- Gives a spring post a sound M4 thread in a clear acrylic arm plate. Three to a lamp, six a year.
- Plate: 6 mm thick, with an 8 mm hole.
- Datum: the plate's front face. The post stands there on a steel washer, 12 mm across and 1 mm thick, and its thread reaches 6.5 mm behind the datum.
- Load: a spring hook pulls sideways on the post with up to 41 N, 7.5 mm in front of the datum. The pull changes with every move of the arm.
- Behind the plate, another part passes 1.5 mm from its rear face.
- The acrylic must not be stressed by a thread, by heat or by a forced fit.

The hook tips the post with 41 N x 7.5 mm = 0.3 N m, again and again. A thread cut in acrylic would start cracks, so the post needs a metal nut that clamps the sheet instead.

The insert goes in from behind. Its flange, 13 mm across, overlaps the hole by 2.5 mm all round and pulls against the washer in front, so the sheet is squeezed between two broad faces. The flange is only 1 mm thick, to leave 0.5 mm to the part that passes.

The barrel is 7.95 mm and set in epoxy that cures cold, which fills the hole without force and stops it turning. At 5.8 mm long it ends 0.2 mm below the front face, or the washer would sit on brass and clamp nothing. The M4 thread runs right through. Free-cutting brass turns and taps cleanly; the flange is faced last.

The part in build123d (millimetres):

```python
"""Insert. A flanged nut for a stud, set cold in epoxy. z = 0 is the plate's rear face, 6 mm behind the datum, and z points to the rear."""

from build123d import *

ACRYLIC = 6
RUN = 0.05
LEAD_IN = 0.4
PIN_D = 8
END_PLAY = 0.2
STUD_SIZE = 4
INSERT_FLANGE = (13, 1)
UP, DOWN = (Align.CENTER, Align.CENTER, Align.MIN), (Align.CENTER, Align.CENTER, Align.MAX)


def rims(part, d, *heights):
    return [e for e in part.edges().filter_by(GeomType.CIRCLE) if abs(2 * e.radius - d) < 1e-3 and any(abs(e.arc_center.Z - z) < 1e-3 for z in heights)]


def flanged_bush(bore, d, length, flange_d, flange):
    """The flange lies above z = 0, the barrel below."""
    with BuildPart() as bush:
        Cylinder(flange_d / 2, flange, align=UP)
        Cylinder(d / 2, length, align=DOWN)
        Hole(bore / 2)
        chamfer(rims(bush, d, -length) + rims(bush, bore, -length), LEAD_IN)
    return bush.part


result = flanged_bush(STUD_SIZE, PIN_D - RUN, ACRYLIC - END_PLAY, *INSERT_FLANGE)
```
